Design the inner frame that joins a control panel with a carrying handle to the base of a 25 kg appliance: 245 N upwards, 40,000 a year. Origin: floor, centre; y to the back.

- Base deck at z 82: screws at x ±145, y -80 and 2; pegs of 4.5 at x ±145, y -52. Their spacing varies by 0.9.
- Control panel: bosses end at y 0, at x ±36, z 372 and x ±115, z 574; screws come from behind.
- Two cylinders, 76.2 across, upright at x ±99.5, y 58, to be tied on.
- Fan, 120 square, behind, centred at z 250, blowing forward; fingers must be kept out.
- Valve block, 90 wide and 38 high, on the deck, passing from back to front.
- Compressor in front, on a plate 222 wide; its hot air must not return to the fan.
- Front panel: inner face at y -135 at z 90, leaning back 3.5°. Its own ribs shut the compressor's sides in front of y -100, below z 170, over the front casters.
- Side fasteners clip on 4 mm walls at x ±130, y 0, z 457, over a front edge at y -16 and into holes of 13. The side panels' bosses there, 17.6 across, must push up on the frame, as the appliance is also lifted by the panels' hand scoops.

Electrical parts, the oxygen test block and the compressor's intake resonator need seats above the compressor; its capacitor, thermal cut-out and cooling coil need theirs behind it. It must be self-extinguishing.

So many seats in one piece call for injection moulding, in ABS V0. The main wall is 3 mm thick, at y 14 to 17, between the cylinders and the compressor. It closes round the valve block with 0.75 mm of play, which keeps hot air from the fan. The fan's opening is a grille of rings with 7 mm gaps.

Cheeks at x ±130 run forward and, with a shelf at z 324 and the front panel, box in the compressor. They stiffen the wall and take the side fasteners.

The feet turn outwards, because the compressor's plate leaves them too little room between the cheeks. If the two rear screws carry everything, each bears 123 N, 13 mm from the cheek. With 30 mm of the foot working, 4.8 thick there, that is about 14 MPa, against some 40 for ABS.

The feet have round holes on the left and 7.2 × 4.8 slots on the right for the varying spacing. Slots in the wall take the cylinders' ties.

CAD program (FreeCAD, mm):

```python
"""Frame."""

import FreeCAD as App
import Part
from FreeCAD import Vector
from math import radians, tan

BACK = Vector(0, 1, 0)
FRONT = Vector(0, -1, 0)
UP = Vector(0, 0, 1)
SIDES = (-1, 1)
SCREW, SMALL_SCREW, PILOT = 4.2, 3.5, 0.8
CLEARANCE = 4.8
SLOT = 7.2
WALL, DRAFT, RIB_DRAFT, PLAY = 3, 1, 0.6, 0.3
FOOT_Y = 138
LEAN = 3.5
RIDGE = 666
STUD_Z = 457
CLIP_T = 0.6
DECK = 82
BASE_TOP = 90
BASE_X = 200.4
BAR_Y = 2
FRAME_Y, FRAME_X, FRAME_TOP, SHELF_Z, RIB, FOOT = 14, 130, 588, 324, 4.4, 5
FRAME_BACK = FRAME_Y + WALL
FEET, FOOT_PEGS = ([(s * 145, y) for s in SIDES for y in row] for row in ((-80, BAR_Y), (-52,)))  # the rear screws stand under the carrying bar
ARCH = (-100, 170)
POSTS = [(s * x, z) for s in SIDES for x, z in ((36, 372), (115, 574))]
FAN = 120
FAN_Z = 250
FAN_HOLES = 105
GUARD_SLOT = 7
GUARD_PITCH = 9
BOARD = (100, 84, 1.6)
BOARD_AT = (0, -4.5, 429)
STANDOFF = 9
WIRE_HOLES = {(-60, 368): 18, (60, 368): 18, (-56, 150): 8}
BED_X = 99.5
BED_Y = 58
BED_Z = 122
BED_D = 76.2
BED_L = 406.4
CAP_FLANGE = 3
BED_H = BED_L + 2 * CAP_FLANGE
BED_TIES = (165, 510)
TOP_Z = BED_Z + BED_H + 9
BLOCK = (90, 90, 38)
TUBE_D = 9.5
COIL_Y = (3, -14)
COIL_TOP = 298
CLIP_REACH = 15
RESONATOR_AT = (-97, -10, 330)
RESONATOR_TIE = 405
TEST_BLOCK = (64, 25, 32)
TEST_AT = (95, -25, 370)
TEST_HOLES = [(s * 26, 27) for s in SIDES]
REGULATOR_DROP = 26

# each part's place, and the way (x, z) from there to its ears
FITTED = {
    "terminals": ((0, FRAME_BACK, 345), (36, 0)),
    "holder": ((-23, FRAME_BACK, 497), (33, 0)),
    "buzzer": ((38, FRAME_BACK, 497), (17, 0)),
    "equaliser": ((0, FRAME_BACK, TOP_Z), (0, 19)),
    "capacitor": ((-92, FRAME_Y - STANDOFF, 245), (28, 0)),
    "cut-out": ((92, FRAME_Y - STANDOFF, 245), (13, 0)),
    "sensor": ((-10, 3, TEST_AT[2] - REGULATOR_DROP), (56, 0)),
}
COIL_CLIP = (-12, COIL_Y[1] + TUBE_D / 2 + CLIP_T, COIL_TOP + CLIP_REACH)
EARS = [(x + s * dx, y, z + s * dz) for (x, y, z), (dx, dz) in FITTED.values() for s in SIDES]
FAN_SCREWS = [(s * FAN_HOLES / 2, FAN_Z - s * FAN_HOLES / 2) for s in SIDES]


def slope_of(angle):
    return tan(radians(angle))


def half_depth(z):
    return FOOT_Y - (z - BASE_TOP) * slope_of(LEAN)


def rib(x, z, width, height, length, draft, way=FRONT):
    """A block that starts at the frame's back and narrows along way."""
    inset = length * slope_of(draft)
    w, h = width / 2, height / 2
    block = Part.makeWedge(-w, 0, -h, inset - h, inset - w, w, length, h, h - inset, w - inset)
    turn = 180 if way.y < 0 else 0
    block.Placement = App.Placement(Vector(x, FRAME_BACK, z), App.Rotation(UP, turn))
    return block


def wall_block(x, z, width, height):
    """A block as thick as the back wall, centred on (x, z)."""
    return Part.makeBox(width, WALL, height, Vector(x - width / 2, FRAME_Y, z - height / 2))


def wall_disc(x, z, d):
    """A disc as thick as the back wall."""
    return Part.makeCylinder(d / 2, WALL, Vector(x, FRAME_Y, z), BACK)


def rod(at, way, d, length, draft):
    """A round rod that narrows along way."""
    return Part.makeCone(d / 2, d / 2 - length * slope_of(draft), length, Vector(*at), way)


def fan_slots():
    """The openings of a finger guard: rings, crossed by two spokes."""
    rings = [
        wall_disc(0, FAN_Z, 2 * radius).cut(wall_disc(0, FAN_Z, 2 * (radius - GUARD_SLOT)))
        for radius in range(FAN // 2 - 3, 25, -GUARD_PITCH)
    ]
    slots = rings[0].multiFuse(rings[1:])
    for angle in (45, 135):
        slots = slots.cut(wall_block(0, FAN_Z, FAN, 4).rotated(Vector(0, 0, FAN_Z), BACK, angle))
    return slots


def foot_slot(x, y):
    """A slot through a foot, long across the frame."""
    r, c, z = CLEARANCE / 2, (SLOT - CLEARANCE) / 2, DECK - 1
    a, b = Vector(x - c, y - r, z), Vector(x + c, y - r, z)
    d, e = Vector(x + c, y + r, z), Vector(x - c, y + r, z)
    outline = Part.Wire([
        Part.LineSegment(a, b).toShape(),
        Part.Arc(b, Vector(x + c + r, y, z), d).toShape(),
        Part.LineSegment(d, e).toShape(),
        Part.Arc(e, Vector(x - c - r, y, z), a).toShape(),
    ])
    return Part.Face(outline).extrude(Vector(0, 0, FOOT + 2))


# cheeks: they meet the front panel, so the hot air leaves by the base
ribs = [rib(s * FRAME_X, SHELF_Z, RIB, RIDGE, FRAME_BACK + FOOT_Y, RIB_DRAFT) for s in SIDES]

# feet, turned outward for the driver
ribs += [rib(s * (FRAME_X + 11), DECK, 24, 2 * FOOT, 112, RIB_DRAFT) for s in SIDES]

# ledges over the side panels' bosses, for lifting by the scoops
ribs += [rib(s * (FRAME_X + 3.5), STUD_Z + 11, 7, WALL, 32, RIB_DRAFT) for s in SIDES]
frame = ribs[0].multiFuse(ribs[1:])

front = [(WALL + 1 - half_depth(z), z) for z in (ARCH[1], SHELF_Z)]
side_view = [(FRAME_BACK, DECK), (ARCH[0], DECK), (ARCH[0], ARCH[1] - 20), *front, (-60, SHELF_Z + 3), (-16, SHELF_Z + 60), (-16, FRAME_TOP - 2), (FRAME_BACK, FRAME_TOP)]
outline = Part.makePolygon([Vector(-BASE_X, y, z) for y, z in side_view + side_view[:1]])
frame = frame.common(Part.Face(outline).extrude(Vector(2 * BASE_X, 0, 0)))

# shelf
reach = FRAME_BACK + half_depth(SHELF_Z) - WALL - PLAY
frame = frame.fuse(rib(0, SHELF_Z, 2 * FRAME_X + 1, RIB, reach, RIB_DRAFT))

# back wall
wall_top = FRAME_TOP - 1
frame = frame.fuse(wall_block(0, (DECK + wall_top) / 2, 2 * FRAME_X, wall_top - DECK)).removeSplitter()

# openings for fan, valve block, board, hose, wires and ties
frame = frame.cut(fan_slots())
for z, width, height, radius in (
    (DECK, BLOCK[0] + 1.5, 2 * BLOCK[2] + 1.5, 1),  # close round the block, so that no hot air comes back to the fan
    (BOARD_AT[2], BOARD[0] + 8, BOARD[1] + 4, 4),
):
    opening = wall_block(0, z, width, height)
    corners = [edge for edge in opening.Edges if edge.BoundBox.YLength > WALL / 2]
    frame = frame.cut(opening.makeFillet(radius, corners))
for at, d in {(TEST_AT[0], 563): 18, **WIRE_HOLES}.items():
    frame = frame.cut(wall_disc(*at, d))
ties = [(s * BED_X + t * 22.3, z) for s in SIDES for t in SIDES for z in BED_TIES] + [(RESONATOR_AT[0] + t * 14.3, RESONATOR_TIE) for t in SIDES]
for x, z in ties:
    frame = frame.cut(wall_block(x, z, 4.6, 6))

# pads for the cylinders
bed_gap = BED_Y - BED_D / 2 - FRAME_BACK
for s in SIDES:
    for z in BED_TIES:
        frame = frame.fuse(rib(s * BED_X, z, 3, 30, bed_gap, 3, BACK))
frame = frame.fuse(rod((0, FRAME_BACK, SHELF_Z), BACK, 5, bed_gap, 2))  # stub of the sprue

# posts for the control panel
for x, z in POSTS:
    frame = frame.fuse(rod((x, FRAME_Y, z), FRONT, 15.4, FRAME_Y, DRAFT))
    frame = frame.cut(rod((x, FRAME_BACK, z), FRONT, 9.8, FRAME_Y, DRAFT))
    frame = frame.cut(Part.makeCylinder(4.6 / 2, FRAME_Y, Vector(x, FRAME_Y, z), FRONT))

# screw posts
test_posts = [(TEST_AT[0] + x, TEST_AT[2] + z, FRAME_Y - TEST_AT[1] - TEST_BLOCK[1] / 2, SCREW) for x, z in TEST_HOLES]
ear_posts = [(x, z, max(STANDOFF, FRAME_Y - y), SMALL_SCREW) for x, y, z in (*EARS, COIL_CLIP)]
for x, z, height, screw in test_posts + ear_posts + [(x, z, 10, SCREW) for x, z in FAN_SCREWS]:
    frame = frame.fuse(rod((x, FRAME_Y, z), FRONT, 2.2 * screw, height, RIB_DRAFT))
    frame = frame.cut(rod((x, FRAME_Y - height, z), BACK, PILOT * screw + 0.1, height + WALL, 0.55))

# the frame's holes across its draw: feet, shelf, and the two receptacles
# on the right the feet have slots, which take up the scatter of two mouldings' shrinkage
for x, y in FEET + FOOT_PEGS:
    if x < 0:
        frame = frame.cut(Part.makeCylinder(CLEARANCE / 2, FOOT + 2, Vector(x, y, DECK - 1)))
    else:
        frame = frame.cut(foot_slot(x, y))
frame = frame.cut(Part.makeCylinder(22 / 2, 6, Vector(*RESONATOR_AT[:2], SHELF_Z - 3)))
for s in SIDES:
    frame = frame.cut(rod((s * (FRAME_X + 4), 0, STUD_Z), Vector(-s, 0, 0), 13, 8, DRAFT))

result = frame.removeSplitter()
Part.show(result)
```
